This part joins one leg of a parts washer to the flat underside of its steel tub, and the leg must come off with hand tools. The leg is an angle 76 mm wide on each side, with a 3 mm inside corner radius, whose faces lean outward by 2 degrees as they go down. Four M6 screws pass through it, two in each face: 16.8 and 56.8 mm from the leg's inside corner, 22 mm below the tub. They are tightened to 5 N m. The tub's flat ends 1.6 mm outside the leg's inner face on one side and 2.6 mm on the other, and its corner is rounded to 34 mm. One corner carries 310 N with the tub brimful, or 620 N when an uneven floor leaves two legs carrying. Detergent will drip on it. We need 80,000 a year.

The bracket has to turn a flat floor into two leaning faces, so I make it an angle with an inturned flange at the top of each side. It is stamped from 2 mm DC01, spot welded to the tub through the 28 mm flanges and powder coated with it.

The flanges are mitred, and the upright corner starts 6 mm below the tub, so the three bends never run into each other. The outer corner radius is 5 mm, which clears the leg's 3 mm.

Each side is 72 mm wide and 35 mm high, leaving about 10 mm of metal below the 6.6 mm holes. At 5 N m an M6 screw clamps with about 4.2 kN. At a friction of 0.15, four of them hold 2.5 kN, four times the worst load, so the screws need not bear on their holes.

CAD program (FreeCAD, mm):

```python
"""Leg bracket."""

from math import cos, radians, sin, tan

import FreeCAD as App
import Part
from FreeCAD import Vector

STOUT = 1.2
PLATE = 2
M6_HOLE = 6.6
LEG_R = 3
SPLAY = 2
LEAN = tan(radians(SPLAY))
RIB_AT = (18, 58)
TOP_SCREW_DROP = 22
BRACKET_W, BRACKET_H, BRACKET_FLANGE, BRACKET_RELIEF = 72, 35, 28, 6


def strip(first, last, r, t):
    """Section of sheet bent at the origin, inside radius r. Its outer face runs from first to last."""
    a, b = Vector(first).normalize(), Vector(last).normalize()
    m = (b - a * a.dot(b)).normalize()
    n = (a - b * a.dot(b)).normalize()
    centre = (m + n) * ((r + t) / (1 + m.dot(n)))
    middle = (m + n).normalize()

    def bend(radius):
        return [centre - d * radius for d in (m, middle, n)]

    outer, inner = bend(r + t), bend(r)
    first_in, last_in = first + m * t, last + n * t
    return Part.Face(Part.Wire([
        Part.LineSegment(first, outer[0]).toShape(),
        Part.Arc(*outer).toShape(),
        Part.LineSegment(outer[2], last).toShape(),
        Part.LineSegment(last, last_in).toShape(),
        Part.LineSegment(last_in, inner[2]).toShape(),
        Part.Arc(*inner[::-1]).toShape(),
        Part.LineSegment(inner[0], first_in).toShape(),
        Part.LineSegment(first_in, first).toShape(),
    ]))


def spot(side, along, z):
    """A place on one of the two outer faces of a leaning angle, measured from its corner, and the way in."""
    c, s = cos(radians(SPLAY)), sin(radians(SPLAY))
    if side:
        return Vector(z * LEAN, z * LEAN + along, z), Vector(c, 0, -s)
    return Vector(z * LEAN + along, z * LEAN, z), Vector(0, c, -s)


def leaning_angle(width, height, t, flange, relief):
    """An angle that leans with the stand, down from its two mitred flanges at z = 0."""
    lean, gap = Vector(LEAN, LEAN, 1), LEG_R + 2 * t
    first, last = (p - lean * (p.dot(lean) / lean.dot(lean)) for p in (Vector(0, width, 0), Vector(width, 0, 0)))
    end = width - relief * LEAN

    flap = strip(Vector(0, flange, 0), Vector(0, -height * LEAN, -height), t, t).extrude(Vector(2 * end, 0, 0))
    outline = [(gap, -1), (end, -1), (end, flange), (flange + t, flange), (gap, gap - t), (gap, -1)]
    outline = Part.Face(Part.makePolygon([Vector(x, y, 0) for x, y in outline]))
    flap = flap.common(outline.extrude(Vector(0, 0, -relief)))

    angle = strip(first, last, LEG_R, t).extrude(lean * (-2 * height))
    angle = angle.common(Part.makeBox(4 * width, 4 * width, height - relief, Vector(-2 * width, -2 * width, -height)))
    return angle.fuse([flap, flap.mirror(Vector(0, 0, 0), Vector(1, -1, 0))]).removeSplitter()


bracket = leaning_angle(BRACKET_W, BRACKET_H, PLATE, BRACKET_FLANGE, BRACKET_RELIEF)
holes = []
for side in (0, 1):
    for along in RIB_AT:
        place, inward = spot(side, along - STOUT, -TOP_SCREW_DROP)
        holes.append(Part.makeCylinder(M6_HOLE / 2, 2 * PLATE, place - inward * (PLATE / 2), inward))

result = bracket.cut(holes)
Part.show(result)
```
